In a crop sprayer's frame, a hose rises through a slot in the base plate and enters a slot in the underside of an arm tube. The space around is the electronics' bay. It must stay dry even if the hose leaks or the frame is washed from below.

Requirements, from the slot's middle on the plate's upper face:
- Plate slot: 34 x 12 mm, long side along the tube.
- Tube: 30 mm across, its axis 21 mm up and parallel to the plate.
- Tube slot: 34 x 12 mm, straight above, lined by a bush whose flange is 37 x 15 mm and stands 1 mm proud.
- Tube clamps stand 23.5 mm away at both ends.
- The 8 mm hose must pass freely at a slant.
- The tube is lowered onto the seal and then clamped.
- 1,200 needed yearly.

The seal is a rubber wall round both slots, flat below and hollowed above to fit the tube. That hollow can't be die-cut, so it is moulded in EPDM, in a tool that parts at the flat foot.

Outside it measures 44 x 22 mm, which leaves 1.5 mm to the clamp at each end. The wall is 3 mm thick. The opening of 38 x 16 mm clears the bush's flange by 0.5 mm all round and leaves the hose free.

Under the tube the gap is 21 − 15 = 6 mm. The saddle is cut to a 14 mm radius instead of 15, so it stands 7 mm high there and is squeezed by 1 mm when the tube is clamped. Its long sides rise to 11.5 mm and follow the tube's flanks, so the contact is unbroken. The outer corners have an 8 mm radius and the inner ones 5 mm, which keeps the wall even round the bends.

The model, in build123d:

```python
"""Hose seal. A saddle of 40 Shore A between the base plate and an arm tube, round both hose slots: the hose stays outside the electronics' bay"""

from build123d import *

TUBE_D = 30
PLATE_GAP = 42
HOSE_SEAL, HOSE_SEAL_WALL, HOSE_SEAL_SQUEEZE = (44, 22, 11.5), 3, 1

long, wide, high = HOSE_SEAL
with BuildPart() as seal:
    with BuildSketch():
        RectangleRounded(long, wide, 8)
        RectangleRounded(long - 2 * HOSE_SEAL_WALL, wide - 2 * HOSE_SEAL_WALL, 8 - HOSE_SEAL_WALL, mode=Mode.SUBTRACT)
    extrude(amount=high)
    with Locations((0, 0, PLATE_GAP / 2)):
        Cylinder(TUBE_D / 2 - HOSE_SEAL_SQUEEZE, 2 * long, rotation=(0, 90, 0), mode=Mode.SUBTRACT)

result = seal.part
```
